Either side of a work platform's entrance stands a post that holds the end of the rear guard rail; one of the two also carries the gate, and the other meets its latch. The post must fold forward for transport. Heights are from the floor. It pivots on an M8 bolt, which lies across the machine at 340 mm, in a socket fixed to the floor. The socket's front has a slot 41 mm wide, and its rear wall is 26 mm behind the bolt. A 34 mm rail tube is welded to the post's side at 1,095 mm and a 27 mm one at 590 mm. Weld-on gate hinges, 100 mm tall, need a flat front face at 510 and 915 mm. Someone may push sideways at the top rail with 400 N. 6,000 a year.

Gate hinges want a flat face and the rails a wall to butt against, so the post is square tube, 40 x 40 x 3 mm in S355. It fits the 41 mm slot with 0.5 mm on each side.

The pivot hole is 8.2 mm. The foot ends 12 mm below it: as the post folds, its rear corner then swings at a radius of √(12² + 20²) = 23.3 mm and clears the socket's wall by 2.7 mm. A tail longer than about 16.6 mm would jam.

The top is at 1,120 mm, 8 mm above the upper rail, which leaves room for the weld.

If no rail helped it, 400 N at 1,095 mm would bend the post at its pivot with 302 N m, or 76 MPa beside the hole. The making is a sawn length and one drilled hole through both walls.

The model, in FreeCAD:

```python
"""Gate post."""

import FreeCAD as App
import Part
from FreeCAD import Vector

POST = 40
POST_WALL = 3
POST_H = 1120
GATE_SOCKET = (50, 4, 0, 340, POST, 0)
POST_TAIL = 12
RAIL_HOLE = 8.2

GATE_FOOT = GATE_SOCKET[3] - POST_TAIL


def square_bar(size, radius, z0, z1):
    bar = Part.makeBox(size, size, z1 - z0, Vector(-size / 2, -size / 2, z0))
    upright = [e for e in bar.Edges if e.BoundBox.ZLength > 1]
    return bar.makeFillet(radius, upright)


def square_tube(size, wall, z0, z1):
    outer = square_bar(size, 1.5 * wall, z0, z1)
    inner = square_bar(size - 2 * wall, wall / 2, z0, z1)
    return outer.cut(inner)


cross_hole = Part.makeCylinder(
    RAIL_HOLE / 2, 2 * POST, Vector(0, -POST, GATE_SOCKET[3]), Vector(0, 1, 0)
)

post = square_tube(POST, POST_WALL, GATE_FOOT, POST_H).cut(cross_hole)

result = post
Part.show(result)
```
